This part closes the back of a camera fork and lets the fork roll endlessly on a fixed spindle. Origin: spindle axis at the fork's rear face; z forward into the fork, y up.

- Fork: 74 x 66 mm, its middle at y = -7. About that middle are a room of 58 x 54, R6, ringed by an O-ring, and M3 threads on 64 x 56.
- Spindle: 22 mm land from z = -18 to -9, for two four-lobed seals of 1.5 cord. Then two matched bearings, 20 x 32 x 7, from -9 to 5.
- Gear case, standing at z = 4: M2.5 screws at (±15, 15) and (0, -21), a 2 mm dowel at (21, 0).
- Pinion pin, 3.5 mm, at (-19, 0), standing 5.4 mm proud of z = 4.
- An M5 gas valve, anywhere clear.

A fixed collar ends at z = -16. Sewage outside, 10 m deep. 150 a year.

Seals, bearings and pinion must share one axis system, so the part is milled from a single block of 6061. Spigot, bearing seat, seal grooves and pin hole are all cut from the inside in one set-up.

A 3 mm plate covers the fork's back, 1 mm inside its edge, and a 4 mm spigot fits the room with 0.1 mm of play all round. At 10 m the water presses with about 64 x 60 mm x 0.1 = 384 N, and the two thicknesses together make 7 mm.

A hub of 38 mm reaches back to z = -15.5, 0.5 short of the collar. It holds both seal grooves. The bearing seat is 13 mm deep, so the pair stands 1 mm proud to centre the gear case. A recess of 26 mm behind the bearings keeps their inner rings clear.

The pinion pin sits 4.4 mm deep. The gas valve goes low at the side, at (-14, -28), clear of the hub.

The model, in CadQuery:

```python
"""Back cover. The fork's back, with the hub that turns on the spindle.
The origin is on the spindle's axis, 38 mm behind the fork's rear face, so each z here is 38 more than in the brief."""

import cadquery as cq

PITCH = {1.6: 0.35, 2: 0.4, 2.5: 0.45, 3: 0.5, 4: 0.7, 5: 0.8, 6: 1, 8: 1.25}
CLEAR = {1.6: 1.8, 2: 2.4, 2.5: 2.9, 3: 3.4, 4: 4.5, 6: 6.6}
LEAD_IN = 0.4
RING_GRIP, PIN_GRIP = 0.01, 0.02  # a bearing's seat is M7, a dowel's hole S7
X_GROOVE_W, X_GROOVE_D, SEAL_GAP = 1.85, 1.3, 0.2  # a four-lobed ring on a turning shaft lies in a closed groove, and seals both ways
ROLL_BEARING = (20, 23.8, 32, 7)  # 71804, back to back: their load lines stand 19 apart
ROLL_LAND, ROLL_SEALS = 22, (23.4, 26)  # two four-lobed rings with grease between them, on a hardened land
HUB_D, HUB_FROM, HUB_SEAT, HUB_RELIEF, HUB_TO = 38, 22.5, 29, 26, 42
HEAD_VALVE = (-14, -28)  # the head has a fill of its own
ROLL_MODULE = 0.5
ROLL_TEETH = 57
ROLL_PINION_TEETH = 19
PINION_PIN, PINION_PIN_DEPTH = (3.5, 9.8), 4.4  # the roll pinion runs on it, so that the motor's shaft gives torque only
ROLL_CENTRES = ROLL_MODULE * (ROLL_TEETH + ROLL_PINION_TEETH) / 2
CASE_SCREWS, CASE_PIN, CASE_PIN_DEPTH = [(-15, 15), (15, 15), (0, -21)], (21, 0), 3
FORK_AT, HEAD_DROP = 38, 7
FORK_H = 66
FORK_OUT = 37
BASE_ROOM, BASE_ROOM_R = (58, 54, 28), 6
BACK_T, BACK_INSET, BACK_SCREWS = 3, 1, (64, 56)


def turned(*corners):
    """A round piece from its half section. A corner is (diameter, z)."""
    outline = [(d / 2, z) for d, z in corners]
    return cq.Workplane("XZ").polyline(outline).close().revolve(360, (0, 0), (0, 1))


def seal_groove(shaft, z):
    """The four corners, with z rising from there, of a four-lobed ring's groove round a shaft."""
    bore, root = shaft + SEAL_GAP, shaft + 2 * X_GROOVE_D
    return (bore, z), (root, z), (root, z + X_GROOVE_W), (bore, z + X_GROOVE_W)


def tapped(body, points, d, engaged):
    """Blind tapped holes for screws that go in so far."""
    pitch = PITCH[d]
    body = body.pushPoints(points).hole(d, engaged + 1.6 * pitch)
    return body.pushPoints(points).hole(d - pitch, engaged + 3.2 * pitch)


def reamed(body, point, d, depth):
    """A blind hole for a dowel pin."""
    body = body.pushPoints([point]).hole(d - PIN_GRIP, depth)
    return body.pushPoints([point]).hole(d - 0.1, depth + 0.6)


def rounded(width, height, radius, thickness, grow=0):
    """A plate with rounded corners, on the fork's rear face."""
    return (
        cq.Workplane("XY", origin=(0, -HEAD_DROP, FORK_AT))
        .rect(width + 2 * grow, height + 2 * grow)
        .extrude(thickness)
        .edges("|Z")
        .fillet(radius + grow)
    )


plate = rounded(2 * FORK_OUT - 2 * BACK_INSET, FORK_H - 2 * BACK_INSET, 4, -BACK_T)
room = rounded(*BASE_ROOM[:2], BASE_ROOM_R, HUB_TO - FORK_AT, grow=-0.1)
hub = turned((0, HUB_FROM), (HUB_D - 2 * 0.8, HUB_FROM), (HUB_D, HUB_FROM + 0.8), (HUB_D, FORK_AT), (0, FORK_AT))

# the seal bore, and the bearing's seat with its lead-in
bore, grooves = ROLL_LAND + SEAL_GAP, [corner for z in ROLL_SEALS for corner in seal_groove(ROLL_LAND, z)]
seat = ROLL_BEARING[2] - RING_GRIP
inside = turned(
    (0, HUB_FROM), (bore + 0.6, HUB_FROM), (bore, HUB_FROM + 0.3), *grooves, (bore, HUB_SEAT - 0.5),
    (HUB_RELIEF, HUB_SEAT - 0.5), (HUB_RELIEF, HUB_SEAT),
    (seat, HUB_SEAT), (seat, HUB_TO - LEAD_IN), (seat + 2 * LEAD_IN, HUB_TO), (0, HUB_TO),
)

cover = plate.union(room).union(hub).cut(inside)

cover = cover.copyWorkplane(cq.Workplane("XY", origin=(0, 0, HUB_TO)))
cover = tapped(cover, CASE_SCREWS, 2.5, 4)
cover = reamed(cover, CASE_PIN, 2, CASE_PIN_DEPTH)
cover = reamed(cover, (-ROLL_CENTRES, 0), PINION_PIN[0], PINION_PIN_DEPTH)
cover = cover.pushPoints([HEAD_VALVE]).hole(5)

cover = (
    cover.copyWorkplane(cq.Workplane("XY", origin=(0, -HEAD_DROP, FORK_AT)))
    .rarray(*BACK_SCREWS, 2, 2)
    .hole(CLEAR[3])
)

result = cover
```
